Two switches that report a valve's position sit in a sealed box; this is its lower half. Origin: shaft axis at the underside; x right, y rear, z up; mm.

- Bridge below: four M6 bolts on Ø50, at 45°, entering 8.4; eye Ø22 round the shaft.
- Shaft Ø11.94, turning 135°: collar below z 0, clip at z 18.5, bush Ø14 × 8, O-ring 9 × 1.8 at z 5.
- Switches: M3 at (−26.1, 16.85) and (−3.9, 27.15), seats at z 21; the second pair mirrored in y, at z 24.5.
- Terminal strip: M2.5 at (32, ±16), z 21. Earth: M4 at (47, 0), z 17.
- Cable entries: M20 × 1.5, front and rear, x 44.5, z 15; heads Ø26.
- Lid at z 31.5, carrying the shaft's upper bush: lip 98.9 × 69.9 × 2, centred at x 10.5; M4 on 100.5 × 73; sealing cord Ø2.
- IP65, oily air. 500 a year.

Seats at three heights, a bearing and two cable entries have to hold their places in one sealed shell. I cast it in A356 in a gravity die, with the posts standing on the floor, and paint it. Only then do I machine the fits, the threads and the earth's seat: paint would fill the lid's fit and insulate the earth.

A 43 square pedestal takes the M6 threads. It is hollow round the shaft's Ø20 boss, so the floor above stays 3 thick. Each side is relieved by 1.5, so the box bears on its four corners, at the bolts.

The floor's top lies at z 17, but the M20 holes span z 5 to 25. A trough therefore runs from entry to entry, and its ends are faced at y ±43.5 for the glands.

The mouth is 99 × 70, which leaves 0.05 a side round the lid's lip and so lines up the two bushes. Outside it a groove 1.6 deep squeezes the cord by 20%. The lid's screws stand beyond that groove, where their threads can't leak inward.

CAD program (build123d, mm):

```python
"""Box base."""

import math
from build123d import *

BLEND = 4
EDGE_BREAK = 0.5
G14 = 13.16
G14_PITCH = 1.337
F05_PCD, F05_M = 50, 6  # ISO 5211 F05
BOX_X, BOX_L, BOX_W, BOX_SEAM, BOX_RIM = 10.5, 112, 84, 31.5, 5
ROOM_L, ROOM_W, ROOM_R, BOX_WALL = 99, 70, 14, 3
MOUTH_STEP = 1
MOUTH_DEPTH = 2.5
BOX_FILLET = 1
PEDESTAL_W, PEDESTAL_POST_D, PEDESTAL_H, ARCH_W, ARCH_H = 43, 12, 14, 24, 1.5
WELL_D = 36
BOSS_D = 20
BOX_BUSH_D = 14
BOX_BUSH_L = 8
BOSS_TOP = 18.5
BOX_FLOOR = PEDESTAL_H + BOX_WALL
LUG_X, LUG_Y, LUG_D, LUG_UNDER, LID_M = 100.5, 73, 13, (16, 11), 4
LID_THREAD = 10
F05_THREAD = 10
ENTRY_X, ENTRY_Z, ENTRY_D, ENTRY_L, ENTRY_M = 44.5, 15, 30, 14, 20  # M20 x 1.5
ENTRY_FACE, ENTRY_CAST = 43.5, 45.5  # each boss stands proud of the rim and is faced right across, so that a gland's hexagon seats on it
SHAFT_BORE = 12.1
SWITCH_Z, SWITCH_AXIS = (21, 24.5), (15, 22)  # the shaft as seen from a switch; 24 stay free between switches and terminal strip for the push-on leads
SWITCH_T = 10.3
SWITCH_HOLES = ((-11.1, 5.15), (11.1, -5.15))
STRIP_X = 32
STRIP_Z = 21
STRIP_SCREW_Y = 32
POST_D, SWITCH_M, SWITCH_THREAD, STRIP_M, STRIP_THREAD = 6.5, 3, 4.5, 2.5, 6.5
EARTH_AT, EARTH_Z, EARTH_POST_D, EARTH_M, EARTH_THREAD = (47, 0), 17, 9.5, 4, 8.5  # in the cable trough, below the terminals' mouths
PITCH = {2.5: 0.45, 3: 0.5, 4: 0.7, 5: 0.8, 6: 1, 8: 1.25, 10: 1.5, 16: 2, G14: G14_PITCH, ENTRY_M: 1.5}
TAP_DRILL = {2.5: 2.05, 3: 2.5, 4: 3.3, 5: 4.2, 6: 5, 8: 6.8, 10: 8.5, 16: 14, G14: 11.8, ENTRY_M: 18.5}
RUN_OUT = 2  # pitches of core hole below a blind thread
LID_CORD = 2
SQUEEZED = 0.8
GROOVE_WIDE = 1.25
DIE_DRAFT = 2
DIE_FILLET = 2
ROOT_FILLET = 1.5
UP = (Align.CENTER, Align.CENTER, Align.MIN)
CUT = Mode.SUBTRACT
TO_FRONT, TO_REAR, DOWNWARD = Rot(90, 0, 0), Rot(-90, 0, 0), Rot(180, 0, 0)


def disc(d, z0, z1, mode=Mode.ADD):
    """A round boss, or with CUT a hole, between two heights."""
    with Locations((0, 0, min(z0, z1))):
        Cylinder(d / 2, abs(z1 - z0), align=UP, mode=mode)


def taper(d0, d1, z0, z1, mode=Mode.ADD):
    with Locations((0, 0, z0)):
        Cone(d0 / 2, d1 / 2, z1 - z0, align=UP, mode=mode)


def slab(length, width, z0, z1, mode=Mode.ADD):
    with Locations((0, 0, min(z0, z1))):
        Box(length, width, abs(z1 - z0), align=UP, mode=mode)


def tapped(m, z0, z1):
    """A blind thread from its mouth at z0, and the core hole beyond it."""
    disc(m, z0, z1, CUT)
    disc(TAP_DRILL[m], z1, z1 + math.copysign(RUN_OUT * PITCH[m], z1 - z0), CUT)


def lean(height, angle=DIE_DRAFT):
    """How far a drafted wall draws in over this height."""
    return height * math.tan(math.radians(angle))


def turned(*corners):
    """Half the section of a round piece, from its corners as (diameter, height)."""
    with BuildSketch(Plane.XZ) as section:
        Polygon(*[(d / 2, z) for d, z in corners], align=None)
    return section.sketch


def level(builder, z):
    """The edges that lie at one height."""
    return builder.edges().filter_by(lambda e: all(abs((e @ t).Z - z) < 0.01 for t in (0, 0.5, 1)))


def border(builder, at, axis=Axis.Z):
    """The outer edges of the flat faces that lie across an axis at one place."""
    return ShapeList(edge for face in builder.faces().filter_by(axis).filter_by_position(axis, at - 0.01, at + 0.01) for edge in face.outer_wire().edges())


def polar(r, angle):
    return r * math.cos(math.radians(angle)), r * math.sin(math.radians(angle))


def on_circle(pcd, count, start):
    return [Pos(*polar(pcd / 2, start + k * 360 / count)) for k in range(count)]


def on_corners(x, y):
    return [Pos(i * x / 2, k * y / 2) for i in (-1, 1) for k in (-1, 1)]


F05_HOLES = on_circle(F05_PCD, 4, 45)
LID_SCREWS = [Pos(BOX_X, 0) * corner for corner in on_corners(LUG_X, LUG_Y)]
SWITCH_LEVELS = [Pos(0, 0, z + SWITCH_T / 2) * way for z, way in zip(SWITCH_Z, (DOWNWARD, Rot()))]  # the first switch lies upside down, so that the shaft's cams meet both switch levers from the hinged end
SWITCHES = [place * Pos(-SWITCH_AXIS[0], -SWITCH_AXIS[1], -SWITCH_T / 2) for place in SWITCH_LEVELS]
SWITCH_SCREWS = [Pos((switch * Pos(*hole, SWITCH_T / 2)).position) * Pos(0, 0, -SWITCH_T / 2) for switch in SWITCHES for hole in SWITCH_HOLES]
EARTH_SCREW = Pos(*EARTH_AT, EARTH_Z)
STRIP_SCREWS = [Pos(STRIP_X, side * STRIP_SCREW_Y / 2, STRIP_Z) for side in (-1, 1)]
ENTRIES = [Pos(ENTRY_X, 0, ENTRY_Z) * way * Pos(0, 0, ENTRY_FACE) for way in (TO_FRONT, TO_REAR)]


def room_outline(grow=0):
    with BuildSketch() as outline:
        with Locations((BOX_X, 0)):
            RectangleRounded(ROOM_L + 2 * grow, ROOM_W + 2 * grow, ROOM_R + grow)
    return outline.sketch


def rim_outline():
    with BuildSketch() as outline:
        with Locations((BOX_X, 0)):
            RectangleRounded(BOX_L, BOX_W, LUG_D / 2 + 1)
        with Locations(*LID_SCREWS):
            Circle(LUG_D / 2)
        fillet(outline.vertices().filter_by(lambda v: abs(abs(v.Y) - LUG_Y / 2) > 0.1), DIE_FILLET)
    return outline.sketch


def lug_outline():
    """A screw lug, before the rim's outline trims it, and the web that ties it to the wall toward -x."""
    with BuildSketch() as outline:
        with Locations((-LUG_D / 2, 0)):
            SlotCenterToCenter(LUG_D, LUG_D + BOX_FILLET)
    return outline.sketch


def trough_outline(d):
    """The cable trough that runs from entry to entry, seen from the front."""
    side, rise = Vector(polar(d / 2, -DIE_DRAFT)), BOX_SEAM - ENTRY_Z
    mouth = side.X + lean(rise - side.Y)
    with BuildSketch(Plane.XZ.shift_origin((ENTRY_X, 0, ENTRY_Z))) as outline:
        with BuildLine():
            Polyline(side, (mouth, rise), (-mouth, rise), (-side.X, side.Y))
            ThreePointArc((-side.X, side.Y), (0, -d / 2), side)
        make_face()
    return outline.sketch


def entry_bosses():
    """The trough with both its ends as cast."""
    with BuildPart() as bosses:
        extrude(trough_outline(ENTRY_D), BOX_W, both=True)
        with BuildSketch(Plane.XY.offset(BOX_SEAM)):
            Rectangle(2 * BOX_L, 2 * ENTRY_CAST)
        extrude(amount=-BOX_SEAM - 1, taper=DIE_DRAFT, mode=Mode.INTERSECT)
    return bosses.part


def base_outside():
    with BuildPart() as outside:
        extrude(Pos(0, 0, BOX_SEAM) * room_outline(BOX_WALL), PEDESTAL_H - BOX_SEAM, taper=DIE_DRAFT)
        fillet(level(outside, PEDESTAL_H), BOX_FILLET)
        with BuildPart() as pedestal:
            with BuildSketch():
                RectangleRounded(PEDESTAL_W, PEDESTAL_W, BLEND)
            extrude(amount=BOX_FLOOR, taper=-DIE_DRAFT)
            with PolarLocations(-F05_PCD / 2, 4, 45):
                taper(PEDESTAL_POST_D - 1, PEDESTAL_POST_D + 1.5, 0, BOX_FLOOR)
            fillet(pedestal.edges(Select.NEW).filter_by(lambda e: 1 < e.center().Z < PEDESTAL_H), DIE_FILLET)
        fillet(outside.edges(Select.NEW), BOX_FILLET)
        with BuildPart() as rim:
            extrude(trough_outline(ENTRY_D), BOX_W, both=True)
            slab(2 * BOX_L, 2 * BOX_W, BOX_SEAM - BOX_RIM, BOX_SEAM)
            fillet(rim.edges(Select.NEW).filter_by(Axis.Y), DIE_FILLET)
            with BuildPart() as lugs:
                for k, (lug, turn) in enumerate(zip(LID_SCREWS, (-135, 135, -45, 45))):
                    extrude(lug * Pos(0, 0, BOX_SEAM) * Rot(0, 0, turn) * lug_outline(), LUG_UNDER[k // 2] - BOX_SEAM, taper=DIE_DRAFT)
                fillet([edge for z in LUG_UNDER for edge in level(lugs, z)], BOX_FILLET)
            fillet(rim.edges(Select.NEW).filter_by(lambda e: e.center().Z < BOX_SEAM - 1), ROOT_FILLET)
            extrude(Pos(0, 0, BOX_SEAM) * rim_outline(), -BOX_SEAM - 1, taper=DIE_DRAFT, mode=Mode.INTERSECT)
            add(entry_bosses())
        fillet(outside.edges(Select.NEW), BOX_FILLET)
        with BuildSketch(*[Plane.XZ.rotated((0, 0, turn)).offset(ARCH_W / 2 + EDGE_BREAK) for turn in range(0, 360, 90)]) as arch:  # it stands on its four posts
            Trapezoid(ARCH_W, ARCH_H, 45, align=(Align.CENTER, Align.MIN))
            fillet(arch.vertices().group_by(Axis.Y)[-1], DIE_FILLET)
        extrude(amount=PEDESTAL_POST_D, mode=CUT)
    return outside.part


def base_well():
    """Cores out the pedestal from below."""
    draw = 2 * lean(PEDESTAL_H + BLEND)
    with BuildPart() as well:
        revolve(turned((BOSS_D, -BLEND), (WELL_D, -BLEND), (WELL_D - draw, PEDESTAL_H), (BOSS_D + draw, PEDESTAL_H)), Axis.Z)
        fillet(level(well, PEDESTAL_H), DIE_FILLET)
    return well.part


def base_hollow():
    """The room, with the posts and the shaft's boss that stand in it."""
    trough_d = ENTRY_D - 2 * BOX_WALL
    with BuildPart() as hollow:
        with BuildPart() as ground:
            extrude(trough_outline(trough_d), BOX_W, both=True)
            slab(2 * BOX_L, 2 * BOX_W, BOX_FLOOR, BOX_SEAM)
            fillet(ground.edges(Select.NEW).filter_by(Axis.Y), BOX_FILLET)
        extrude(Pos(0, 0, BOX_SEAM) * room_outline(-MOUTH_STEP), -BOX_SEAM, taper=DIE_DRAFT, mode=Mode.INTERSECT)
        fillet(hollow.edges(Select.NEW).filter_by(lambda e: e.center().Z < BOX_FLOOR + 0.1), BOX_FILLET)
        with BuildPart(mode=CUT):
            for d, tops in ((POST_D, SWITCH_SCREWS + STRIP_SCREWS), (EARTH_POST_D, [EARTH_SCREW]), (BOSS_D, [Pos(0, 0, BOSS_TOP)])):
                with Locations(*tops):
                    taper(d + 2 * lean(STRIP_Z), d, -STRIP_Z, 0)
        fillet(hollow.edges(Select.NEW), BOX_FILLET)
    return hollow.part


groove = GROOVE_WIDE * LID_CORD / 2
with BuildPart() as base:
    add(base_outside())
    with Locations(*ENTRIES):
        slab(2 * ENTRY_D, 2 * BOX_SEAM, 0, ENTRY_CAST - ENTRY_FACE, CUT)
    entry_edges = border(base, ENTRY_FACE, Axis.Y) + border(base, -ENTRY_FACE, Axis.Y)
    chamfer(border(base, BOX_SEAM) + entry_edges.filter_by_position(Axis.Z, -1, BOX_SEAM - 1), EDGE_BREAK)
    add([base_hollow(), base_well()], mode=CUT)
    extrude(Pos(0, 0, BOX_SEAM) * room_outline(), -MOUTH_DEPTH, mode=CUT)
    extrude(Pos(0, 0, BOX_SEAM) * (room_outline(BOX_WALL + groove) - room_outline(BOX_WALL - groove)), -SQUEEZED * LID_CORD, mode=CUT)
    with Locations(*ENTRIES):
        disc(ENTRY_M, -ENTRY_L, 0, CUT)
    for m, depth, mouths in ((SWITCH_M, SWITCH_THREAD, SWITCH_SCREWS), (STRIP_M, STRIP_THREAD, STRIP_SCREWS), (EARTH_M, EARTH_THREAD, [EARTH_SCREW])):
        with Locations(*mouths):
            tapped(m, 0, -depth)
    with Locations(*LID_SCREWS):
        tapped(LID_M, BOX_SEAM, BOX_SEAM - LID_THREAD)
    with Locations(*F05_HOLES):
        tapped(F05_M, 0, F05_THREAD)
    disc(SHAFT_BORE, 0, BOSS_TOP, CUT)
    taper(SHAFT_BORE + 2 * EDGE_BREAK, SHAFT_BORE, 0, EDGE_BREAK, CUT)
    disc(BOX_BUSH_D, BOSS_TOP - BOX_BUSH_L, BOSS_TOP, CUT)

result = base.part
```
